The electronics of a cargo drone lie under a roof opening 1,500 mm long and 420 mm wide, which needs a removable lid. Along its length the roof is an arch of 4,648 mm radius that ends 842 mm from the middle; across, it is straight for 340 mm each way. Closed M4 rivet nuts stand in it at every 200 mm from -800 to 800 mm, 232 mm either side of the centre line, and one more on that line at each end. Their heads are 2.8 mm high. A sponge seal, 9 mm wide and 4 mm high, runs round the opening 4 mm from its edge. Rotor tips pass about 55 mm over the roof, so nothing may stand up or come loose. Sun, rain and downwash act on it. We build 40 a year.

For 40 a year I want no moulding tool, and the roof curves only one way. So the lid is cut flat by laser from 2 mm ASA, which bears sunlight, and its screws draw it down to the arch cold, from the middle outward. That strains it by only 0.02 %. It must not be bent hot: heat shrinks such sheet by 1 % or more, which is 8 mm at the end screws, and the holes have 0.25 mm of play. Screwed down, its inner radius is the roof's plus 2.8 mm, and it lies evenly on the nuts' heads.

Those heads also set the seal: they hold the gap at 2.8 mm, so 4 mm of sponge is squeezed by 30 % however hard someone tightens the screws.

The sheet is 500 mm wide, which covers the opening by 40 mm on each side and leaves 18 mm of edge beyond the screws. At about 1,690 mm long it ends just short of the roof's rims. Twenty holes of 4.5 mm take the M4 screws.

With its seal it stands under 5 mm proud of the roof, and about 7 mm at the screws' heads. Whether it drums in the downwash must be seen on the first ground run.

The model, in FreeCAD:

```python
"""Roof hatch, drawn as it lies when screwed down.
The origin is not the roof's middle: it is on the underside, at the middle of one end. The sheet starts level there and curves down along x, so the whole arch lies tilted."""

import math
import FreeCAD as App
import Part
from FreeCAD import Vector

RAIL_TUBE = (25, 25, 2.5)
RAIL = RAIL_TUBE[0]
POST_X = 830
END_X = POST_X + RAIL / 2
HATCH_T = 2
HATCH_W = 500
ROOF_TOP_Z = 998
ROOF_END_Z = 921
ROOF_R = (END_X**2 + (ROOF_TOP_Z - ROOF_END_Z) ** 2) / (2 * (ROOF_TOP_Z - ROOF_END_Z))
ROOF_OPENING = (1500, 420)
ROOF_SCREW_XS, HATCH_SCREW_Y = range(-800, 801, 200), 232
HATCH_GAP = 2.8
CLEAR = {3: 3.4, 4: 4.5, 5: 5.5, 6: 6.6, 8: 9, 10: 11, 12: 13.5}


def both(value):
    return (-value, value)


def along(angle):
    """The place on the underside."""
    centre = Vector(0, 0, -(ROOF_R + HATCH_GAP))
    return App.Placement(Vector(HATCH_EDGE, 0, 0), App.Rotation(Vector(0, 1, 0), angle), centre)


def punch(size, y):
    return Part.makeCylinder(size / 2, 20, Vector(0, y, -10))


HATCH_EDGE = 3
ROOF_ARC = math.degrees(math.asin((END_X - HATCH_EDGE - 1) / ROOF_R))
ROOF_HATCH_SPOTS = [(ROOF_ARC + math.degrees(math.asin(x / ROOF_R)), y) for x in ROOF_SCREW_XS for y in (*both(HATCH_SCREW_Y), *[0] * (abs(x) > ROOF_OPENING[0] / 2))]


def point(angle, x, z):
    return along(angle).multVec(Vector(x, -HATCH_W / 2, z))


profile = []
for z in (0, HATCH_T):
    start, bend_start = point(0, -HATCH_EDGE, z), point(0, 0, z)
    bend_end, end = point(2 * ROOF_ARC, 0, z), point(2 * ROOF_ARC, HATCH_EDGE, z)
    profile.append([
        Part.makeLine(start, bend_start),
        Part.Arc(bend_start, point(ROOF_ARC, 0, z), bend_end).toShape(),
        Part.makeLine(bend_end, end),
    ])
under, top = profile
start_edge = Part.makeLine(point(0, -HATCH_EDGE, 0), point(0, -HATCH_EDGE, HATCH_T))
end_edge = Part.makeLine(point(2 * ROOF_ARC, HATCH_EDGE, 0), point(2 * ROOF_ARC, HATCH_EDGE, HATCH_T))
wire = Part.Wire(under + [end_edge] + top[::-1] + [start_edge])
piece = Part.Face(wire).extrude(Vector(0, HATCH_W, 0))

cuts = [punch(CLEAR[4], y).transformed(along(angle).toMatrix()) for angle, y in ROOF_HATCH_SPOTS]

result = piece.cut(cuts)
Part.show(result)
```
